Covers the controller on a small humanoid's back and carries its stop switch. 2,000 a year.

Datum: midway between the hip axes, on the trunk plate's rear face; x sideways, y up, z backward.

- Posts: M3 threads at (±30, 24) and (±30, 96), ends at z 34.6.
- Board, plugs and lead loops reach z 34. Over the board's middle, x ±14 and y 59 to 81, no plug stands and only the switch's own lead runs.
- Plate edge: (±44.9, 109.7), (±52.6, 55), (±52.6, 13).
- Hip forks below reach up to y 12 and back to z 6.7.
- Leads enter from below at x ±38, from the sides at y 96 and from above at x 0. A USB plug comes from below at x 0.
- Switch at (0, 70): snaps into a 19.2 x 12.9 window in a 2 mm wall; the rocker stands 5.1 above it, the body goes 17 deep. A flat floor must not press it; a finger must.
- The electronics give off some heat.
- The robot, 2 kg, falls on its back from standing.

The switch sets the most particular shape. It sits in a well 7 mm deep with sloping sides, so the rocker ends 1.9 mm below the back. A floor bridges the well, and a finger goes in.

The shell is ABS, injection moulded, with 2 mm walls. It is 41 mm deep, which leaves 39 inside for lead loops that reach 34. Its sides taper toward the back, for release from the mould and for looks.

Four seats stand on the posts at z 34.6, so a fall on the back goes down the posts into the plate and does not press on the plugs. Each has a recess for its screw head over a 2 mm floor.

Six notches in the rim let in the leads and the USB plug, and the shell can be lifted off without threading anything. Their sides lean 5°, because the mould's halves shut there. The rim ends at y 13.5, above the hip forks. Six slots let warm air out.

The part in build123d (millimetres):

```python
"""Back shell."""

from functools import cache
from math import cos, radians, sin
from build123d import *

SHEET = 2
M3_HOLE = 3.4
SPAN = 51.5  # over horn and idler, when the idler is screwed to its bracket
HORN_T = 4
HORN_GAP = 2
BOSS_H = 2
CASE_FRONT = SPAN / 2 - HORN_T - HORN_GAP - BOSS_H
U_REACH = 23
SHOULDER_X, SHOULDER_UP, SHOULDER_TILT = 75.3, 101.5, 8  # heights in the torso count from the hip roll axes
TORSO_TOP = 109.7
TIES = {"leg": ((38, 26), 0), "arm": ((39, 96), 90)}  # where each limb's leads are tied to the back plate, and the tie's turn
WALL, DRAFT = 2, 2
CORNER_R = WALL / 2
SEAT_R = 0.3
SHUT_OFF = 5  # the sides of notches in a rim lean so far, since the mould's halves shut on them
SHELL_SIDE = [(45, 110.3), (53.3, 56)]
VENTS, VENT_W = [(5.3, 20.5, 43.5), (4.2, 17.3, 35.8), (3, 15.2, 28.1)], 3  # from x, to x, y
BACK_H, BACK_LOW = 41, 13.5
BACK_TOP = [(39, 109.4), (45.5, 56), (45.5, 14.5)]
BACK_WAYS = {"leg": (14, 18), "usb": (16, 17), "neck": (18, 20), "arm": (12, 18)}  # width and depth of the notches in the rim
NOTCH_REACH = 7  # of each notch's cut, to either side of the rim
SWITCH_WINDOW, SWITCH_UP = (19.2, 12.9), 70  # KCD1 rocker panel cut-out
SWITCH_WELL, SWITCH_SUNK, SWITCH_FLARE = (25, 19), 7, 15  # the rocker lies 1.9 below the back, so that the floor can't work it
PCB = 1.6
BOARD_HOLES = (60, 72)
BOARD_UP = 60
POST_LOW = 8
POST_HIGH = 25
X, Y, Z = Vector(1, 0, 0), Vector(0, 1, 0), Vector(0, 0, 1)
LOW = Align.MIN
MID = Align.CENTER


def lean(side, angle):
    """Straight down, swung outward by the angle on that side."""
    return Vector(side * sin(radians(angle)), 0, -cos(radians(angle)))


def flank(down, out=0):
    """A point of the torso's sloping side, so far down from the shoulder pitch axis and out from the side's face."""
    along = out - U_REACH - SPAN / 2 + CASE_FRONT + SHEET
    p = Vector(SHOULDER_X, 0, SHOULDER_UP) + lean(1, 90 + SHOULDER_TILT) * along + lean(1, SHOULDER_TILT) * down
    return p.X, p.Z


def flank_at(height):
    return flank((flank(0)[1] - height) / cos(radians(SHOULDER_TILT)))


def both_sides(half):
    """The corners of a symmetric outline, counter-clockwise, from those of its right half listed top down."""
    return half[::-1] + [(-x, y) for x, y in half if x]


def corners(sketch, *points):
    return [sketch.vertices().sort_by_distance((*p, 0))[0] for p in points]


POSTS = [(x * BOARD_HOLES[0] / 2, BOARD_UP + y * BOARD_HOLES[1] / 2) for x in (-1, 1) for y in (-1, 1)]


def vents():
    with BuildSketch() as slots:
        for start, end, y in VENTS:
            with Locations([(s * (start + end) / 2, y) for s in (1, -1)]):
                SlotOverall(end - start, VENT_W)
    return slots.sketch


def back_body(inset):
    rim = [*SHELL_SIDE, (SHELL_SIDE[1][0], BACK_LOW)]
    with BuildPart() as body:
        for half, height in ((rim, 0), (BACK_TOP, BACK_H)):
            with BuildSketch(Plane.XY.offset(height)) as outline:
                Polygon(*both_sides(half), align=None)
                if inset:
                    offset(amount=-inset, kind=Kind.INTERSECTION)
                fillet(corners(outline, *both_sides(half[1:2])), 60 - inset)
                fillet(corners(outline, *both_sides(half[::2])), 7 - inset)
        loft(ruled=True)
        if inset:
            split(bisect_by=Plane.XY.offset(BACK_H - inset), keep=Keep.BOTTOM)
        fillet(body.edges().group_by(Axis.Z)[-1], 5 - inset)
    return body.part


POST_TOP = POST_LOW + PCB + POST_HIGH


def switch_well(wall):
    """The well that guards the rocker, or with its wall round it"""
    with BuildPart() as well:
        with BuildSketch(Plane.XY.offset(BACK_H - SWITCH_SUNK - wall)):
            with Locations((0, SWITCH_UP)):
                RectangleRounded(*[side + 1.5 * wall for side in SWITCH_WELL], 3 + 0.75 * wall)
        extrude(amount=SWITCH_SUNK + wall + 1, taper=-SWITCH_FLARE)
        fillet(well.edges().group_by(Axis.Z)[0], 0.8 + wall)
    return well.part


@cache
def back_skin():
    with BuildPart() as skin:
        add(back_body(0))
        add(switch_well(0), mode=Mode.SUBTRACT)
        fillet(skin.faces().sort_by(Axis.Z)[-1].inner_wires().edges(), CORNER_R + WALL)
    return skin.part


@cache
def back_room():
    """The hollow of the back shell, round the switch's well and the four seats on the standoffs"""
    with BuildPart() as room:
        add(back_body(WALL))
        add(switch_well(WALL), mode=Mode.SUBTRACT)
        fillet(room.faces().sort_by(Axis.Z)[-1].inner_wires().edges(), CORNER_R)
        with BuildSketch(Plane.XY.offset(POST_TOP)):
            with Locations(POSTS):
                Circle(4.7)
        extrude(amount=BACK_H - POST_TOP, taper=-DRAFT, mode=Mode.SUBTRACT)
        fillet(room.edges(Select.NEW), CORNER_R)
    return room.part


def back_holes():
    """Vents, screw seats and the switch's window"""
    with BuildPart() as holes:
        with BuildSketch(Plane.XY.offset(BACK_H - WALL - 0.5)):
            with Locations((0, 8)):
                add(vents())
        extrude(amount=WALL + 1)
        with BuildSketch(Plane.XY.offset(BACK_H - SWITCH_SUNK - WALL)):
            with Locations((0, SWITCH_UP)):
                Rectangle(*SWITCH_WINDOW)
        extrude(amount=WALL + 1)
        with BuildSketch(Plane.XY.offset(POST_TOP + WALL)):
            with Locations(POSTS):
                Circle(3.2)
        extrude(amount=BACK_H - POST_TOP, taper=-DRAFT)
        fillet(holes.faces(Select.LAST).group_by(Axis.Z)[0].edges(), SEAT_R)
        with Locations([(x, y, POST_TOP) for x, y in POSTS]):
            Cylinder(M3_HOLE / 2, WALL, align=(MID, MID, LOW))
    return holes.part


def back_notches(out=NOTCH_REACH):
    """Ways for the leads of legs, head and arms, and for the USB plug. The cuts run so far out past the rim"""
    leg, up = TIES["leg"][0][0], TIES["arm"][0][1]
    ways = [("usb", (0, BACK_LOW, 0), -Y), ("neck", (0, TORSO_TOP, 0), Y)]
    ways += [way for s in (1, -1) for way in (("leg", (s * leg, BACK_LOW, 0), -Y), ("arm", (s * flank_at(up)[0], up, 0), X * s))]
    with BuildPart() as notches:
        for name, at, outward in ways:
            with BuildSketch(Plane(at, Z.cross(outward), outward).offset(-NOTCH_REACH)) as notch:
                Trapezoid(*BACK_WAYS[name], 90 - SHUT_OFF, align=(MID, LOW))
                fillet(notch.vertices().group_by(Axis.Y)[-1], 3)
            extrude(amount=NOTCH_REACH + out)
    return notches.part


with BuildPart() as shell:
    add(back_skin())
    add([back_room(), back_notches(), back_holes()], mode=Mode.SUBTRACT)

result = shell.part
```
